- Collects flux from the ring magnets of a piston and sends it outward through a cylinder tube, to pull a carriage along.
- Rod through the middle: 9.96 mm, which must centre this part.
- Neighbouring magnets: 36.5 mm outside, 10.2 mm inside, 8 mm thick, like poles facing this part.
- Opposite poles outside the tube are at 12 mm pitch.
- Tube bore: 38.1 mm, not to be touched. The rod can sit up to 0.145 mm off the tube's axis.
- Thrust 786 N, shared by five.
- Greased, indoors; 3,000 a year.

The part must be soft magnetic steel and is mostly solid, with a close hole. Free-cutting low-carbon bar suits that: it carries flux, and turns and reams quickly at 3,000 a year. Zinc plating keeps off rust.

The hole is reamed to 10 mm, so the washer sits within 0.02 mm of the rod's centre. The outside is 37.1 mm, 0.5 mm short of the bore all round. With the rod 0.145 mm off axis and the hole's own play, at least 0.33 mm stays open. The washer stands 0.3 mm proud of the magnets, which keeps them well away from the tube.

Thickness is 4 mm, which with an 8 mm magnet gives the 12 mm pitch of the outer poles. All edges have 0.3 mm chamfers.

CAD program (CadQuery, mm):

```python
"""Inner pole washer."""

import cadquery as cq

INCH = 25.4
BORE = 1.5 * INCH
EDGE = 0.3  # chamfer of all edges
POLE_T = 4
AIR_GAP = 0.5  # pole washer to tube wall; over 0.3 stays when the magnets pull every fit to one side
ROD_HOLE = 10
INNER_POLE_D = BORE - 2 * AIR_GAP
outside = INNER_POLE_D
inside = ROD_HOLE
length = POLE_T
edge = EDGE

result = (
    cq.Workplane("XY")
    .circle(outside / 2)
    .circle(inside / 2)
    .extrude(length)
    .edges("%CIRCLE")
    .chamfer(edge)
)
```
